- Tops a stack of sun-shield louvres round an air temperature probe, and carries a signal lantern.
- Datum: the stack's axis.
- Louvres below: 124 mm across. Three M5 socket screws run down through the whole stack at radius 36, bearings 90, 210 and 330°. Their heads are 8.5 mm wide and 5 mm high.
- Lantern above: 0.39 kg, with a flat base 126 mm across and two round ears of 38 mm. Its M6 screws pass the ears at radius 64, bearings -60 and 120°, and reach 12.4 mm below the base.
- Rim: takes one M4 pan head screw, 8 mm long, from the side at bearing 203°, 5 mm above the roof's underside.
- It must keep sun and rain off the probe and take up little heat.
- Load: about 9 N from the lantern in a snatch lift.
- 120 a year, outdoors.

White PVC sheet reflects the sun, conducts little heat to the probe below and needs no paint. The outline repeats the lantern's base, a 126 mm disc with two ears, so the base is supported all round and the roof overhangs the louvres by 1 mm.

Two sets of screws set the thickness. The lantern's M6 screws reach 12.4 mm down, and 14 mm of sheet takes them in tapped holes without nuts above the louvres. The stack's M5 heads have to vanish under the flat lantern base, so they sit in counterbores 10 mm wide and 6 mm deep, with 8 mm of sheet left below.

The ears run into the disc with 6 mm radii. Outline and counterbores are milled from one face. A tapped M4 hole also enters the rim from the side.

The model, in FreeCAD:

```python
"""Shield roof."""

import math

import FreeCAD as App
import Part
from FreeCAD import Vector

LOBES = (90, 210, 330)  # bearings of the stack's M5 screws
TAP_DRILL = {3: 2.5, 4: 3.3, 5: 4.2, 6: 5, 8: 6.8}
CLEAR = {3: 3.4, 4: 4.5, 5: 5.5, 6: 6.6, 8: 9}
LOUVRE_D = 124
SHIELD_SCREW_R = 36
ROOF_T = 14
EAR_R = 64
EAR_D = 38
EAR_TURN = -60
ROOF_SINK_D, ROOF_SINK = 10, 6
RIM_SCREW_TURN, RIM_SCREW_Z, RIM_TAP, RIM_DRILL = 203, 5, 9, 12


def polar(bearing, r, z=0, t=0):
    """A place at radius r on that bearing, t to its left."""
    return App.Rotation(Vector(0, 0, 1), bearing).multVec(Vector(r, t, z))


SHIELD_HOLES = [polar(a, SHIELD_SCREW_R) for a in LOBES]
EARS = [polar(EAR_TURN + a, EAR_R) for a in (0, 180)]
RIM_SCREW = polar(RIM_SCREW_TURN, LOUVRE_D / 2 + 1, RIM_SCREW_Z)


def eared():
    rim_r, ear_r, fillet_r = LOUVRE_D / 2 + 1, EAR_D / 2, 6
    to_rim, to_ear = rim_r + fillet_r, ear_r + fillet_r

    # fillet centre, with the ear on +x
    x = (to_rim**2 - to_ear**2 + EAR_R**2) / (2 * EAR_R)
    y = math.sqrt(to_rim**2 - x**2)
    centre = Vector(x, y, 0)
    ear = Vector(EAR_R, 0, 0)

    # ends and middle of the fillet arc
    on_rim = centre * (rim_r / to_rim)
    on_ear = ear + (centre - ear) * (ear_r / to_ear)
    inward = (on_rim - centre) + (on_ear - centre)
    middle = centre + inward * (fillet_r / inward.Length)

    edges = []
    for turn in (EAR_TURN, EAR_TURN + 180):
        points = [
            polar(turn, on_rim.x, t=-on_rim.y),
            polar(turn, middle.x, t=-middle.y),
            polar(turn, on_ear.x, t=-on_ear.y),
            polar(turn, EAR_R + ear_r),
            polar(turn, on_ear.x, t=on_ear.y),
            polar(turn, middle.x, t=middle.y),
            polar(turn, on_rim.x, t=on_rim.y),
            polar(turn + 90, rim_r),
            polar(turn + 180, on_rim.x, t=-on_rim.y),
        ]
        for i in (0, 2, 4, 6):
            edges.append(Part.Arc(*points[i:i + 3]).toShape())
    return Part.Face(Part.Wire(edges))


roof = eared().extrude(Vector(0, 0, ROOF_T))

cutters = []
for hole in SHIELD_HOLES:
    through = Part.makeCylinder(CLEAR[5] / 2, ROOF_T + 2, hole - Vector(0, 0, 1))
    sink = Part.makeCylinder(
        ROOF_SINK_D / 2, ROOF_SINK + 1, hole + Vector(0, 0, ROOF_T - ROOF_SINK)
    )
    cutters += [through, sink]
for ear in EARS:
    cutters.append(Part.makeCylinder(6 / 2, ROOF_T + 2, ear - Vector(0, 0, 1)))  # M6

outward = polar(RIM_SCREW_TURN, 1)
start = RIM_SCREW + outward
cutters.append(Part.makeCylinder(4 / 2, RIM_TAP + 1, start, outward * -1))  # M4
cutters.append(
    Part.makeCylinder(TAP_DRILL[4] / 2, RIM_DRILL + 1, start, outward * -1)
)

for cutter in cutters:
    roof = roof.cut(cutter)

result = roof.removeSplitter()
Part.show(result)
```
